- Holds a shock absorber at the drive end of a linear axis; 1,500 a year.
- Datum: beam's underside (z) and centre (y).
- Absorber: M16 x 1, along the beam at y -13.5, z 66; pushes 3,000 N toward the pulley housing. It must be adjustable and lockable.
- Housing: upright face, flat up to z 63. A plastic cover on it, 26 wide about y -14.5, stands out 1.8 and may not be hit.
- From the housing to the carriage's stop position: 50 mm.
- Rail: 24 wide, centre y 19, z 52.5 to 61. Each flank has a 45-degree groove, 2.8 wide and 1 deep, at z 58.
- A separate jaw grips the far flank. It meets this part at y 23, with two M5 screws 26 apart at z 67.5.
- Beam top: z 54.

Friction on the rail will not hold 3,000 N, so the blow must go straight into the housing. Two heels, 3 deep, stand on its flat face up to z 63. They leave 27 between them, and the cover stays 1.2 clear. They carry 22 MPa on average, 38 on the narrower one.

The absorber pushes about 6.5 above their middle, which leaves about 20 N m of tipping. A 45-degree claw in the rail's groove, along the full 47 length, takes that and locates the holder. Elsewhere it clears the rail by 0.5.

The section is constant apart from the heels, so I extrude it in 6063-T6, from z 54.5 to 78, then face it and cut back the end round the heels.

The M16 thread runs right through for adjustment. The cover lies 1.2 behind it, so the absorber's tail may stand out there by 1 at most. A 0.8 slit from the front, closed by an upright M5 screw, pinches it. The threads for the jaw are 11.5 deep. Anodising finishes it.

CAD program (CadQuery, mm):

```python
"""Holder. For the drive end: its heels point toward +x."""

import math
import cadquery as cq

PITCH = {3: 0.5, 4: 0.7, 5: 0.8, 6: 1}
CLEAR = {3: 3.4, 4: 4.5, 5: 5.5}
CBORE = {3: 6, 4: 8, 5: 10}
DRILL_POINT = 118
LEAD_IN = 0.5
HOLDER_L = 47
HOLDER_GAP = 3  # to the pulley housing, bridged by the holder's heels
BELT_Y = -14.5
RAIL_Y = 19
DIE_R = 0.4  # corners of extruded sections
SEAT_Z = 52.5
RAIL_W, RAIL_H = 24, 8.5
TRACK_Z = 5.5
TRACK_MOUTH = 2.8
RAIL_TOP = SEAT_Z + RAIL_H
HOLDER_FRONT, HOLDER_SEAM, HOLDER_BACK = -35, 23, 41.5
HOLDER_BOTTOM, HOLDER_TOP = 54.5, 78
HOLDER_CROWN, HOLDER_EDGE_Z = -4, 70.5
HOLDER_PLAY = 0.5  # round the rail
CLAW = 0.7  # into the rail's ball track
HEEL_Z, HEEL_SETBACK, HEEL_SPAN = 63, 2, 27  # a heel on each side of the plastic cover passes a blow to the pulley housing
JAW_SCREW_PITCH = 26
JAW_SCREW_Z = 67.5
JAW_THREAD = 11.5
ABSORBER_D = 16
ABSORBER_Y = -13.5
ABSORBER_Z = 66
SLIT_Z, SLIT_W = 64.5, 0.8
PINCH_Y, PINCH_SEAT_Z = -28, 67
SIDES = (-1, 1)


def drill_depth(thread, length):
    return length + 2 * PITCH[thread]


def blind_hole(d, depth):
    """A tapped hole down from z = 0 with its drill point; it has its thread's diameter to that depth."""
    core, full = d - PITCH[d], drill_depth(d, depth)
    point = core / 2 / math.tan(math.radians(DRILL_POINT / 2))
    return (
        cq.Workplane("XZ")
        .polyline([(0, 0), (0, -full - point), (core / 2, -full), (core / 2, -depth), (d / 2, -depth), (d / 2, 0)])
        .close()
        .revolve(360, (0, 0), (0, 1))
    )


def claw(side):
    """Outline up one flank of the rail, with the claw that bears in its ball track."""
    flank, z = RAIL_Y + side * (RAIL_W / 2 + HOLDER_PLAY), SEAT_Z + TRACK_Z
    tip = RAIL_Y + side * (RAIL_W / 2 - CLAW)
    root, nose = TRACK_MOUTH / 2 + HOLDER_PLAY, TRACK_MOUTH / 2 - CLAW
    return [(flank, HOLDER_BOTTOM), (flank, z - root), (tip, z - nose), (tip, z + nose), (flank, z + root), (flank, RAIL_TOP + HOLDER_PLAY)]


def holder_section(x, length):
    """A length of the holder's extruded section, from x toward +x."""
    edge, crown = (HOLDER_FRONT, HOLDER_EDGE_Z), (HOLDER_CROWN, HOLDER_TOP)
    outline = cq.Workplane("YZ", origin=(x, 0, 0)).moveTo(*edge)
    for point in [(HOLDER_FRONT, HOLDER_BOTTOM), *claw(-1), (HOLDER_SEAM, RAIL_TOP + HOLDER_PLAY), (HOLDER_SEAM, HOLDER_TOP), crown]:
        outline = outline.lineTo(*point)
    return (
        outline.tangentArcPoint(edge, relative=False)
        .close()
        .extrude(length)
        .edges("|X")
        .edges("<Y or >Y")
        .fillet(DIE_R)
    )


heels = (
    holder_section(HOLDER_L / 2, HOLDER_GAP)
    .intersect(
        cq.Workplane("XY")
        .box(2 * HOLDER_L, HOLDER_BACK - HOLDER_FRONT, HEEL_Z, centered=(True, False, False))
        .translate((0, HOLDER_FRONT + HEEL_SETBACK, 0))
    )
    .cut(
        cq.Workplane("XY")
        .box(2 * HOLDER_L, HEEL_SPAN, HEEL_Z, centered=(True, True, False))
        .translate((0, BELT_Y, 0))
    )
)

holder = holder_section(-HOLDER_L / 2, HOLDER_L)
for s in SIDES:
    end = cq.Plane(origin=(s * HOLDER_L / 2, ABSORBER_Y, ABSORBER_Z), xDir=(0, 1, 0), normal=(s, 0, 0))
    holder = (
        holder.copyWorkplane(cq.Workplane(end))
        .pushPoints([(0, 0)])
        .cskHole(ABSORBER_D, ABSORBER_D + 2 * LEAD_IN, 90, HOLDER_L)
    )

# the slit and its screw pinch the absorber's thread
holder = holder.cut(
    cq.Workplane("XY")
    .box(HOLDER_L, ABSORBER_Y - HOLDER_FRONT, SLIT_W, centered=(True, False, True))
    .translate((0, HOLDER_FRONT, SLIT_Z))
)
holder = (
    holder.copyWorkplane(cq.Workplane("XY", origin=(0, PINCH_Y, HOLDER_TOP)))
    .pushPoints([(0, 0)])
    .cboreHole(CLEAR[5], CBORE[5], HOLDER_TOP - PINCH_SEAT_Z, HOLDER_TOP - SLIT_Z)
    .pushPoints([(0, 0)])
    .hole(5)
)

jaw_hole = blind_hole(5, JAW_THREAD).rotate((0, 0, 0), (1, 0, 0), -90)
for s in SIDES:
    holder = holder.cut(jaw_hole.translate((s * JAW_SCREW_PITCH / 2, HOLDER_SEAM, JAW_SCREW_Z)))

result = holder.union(heels)
```
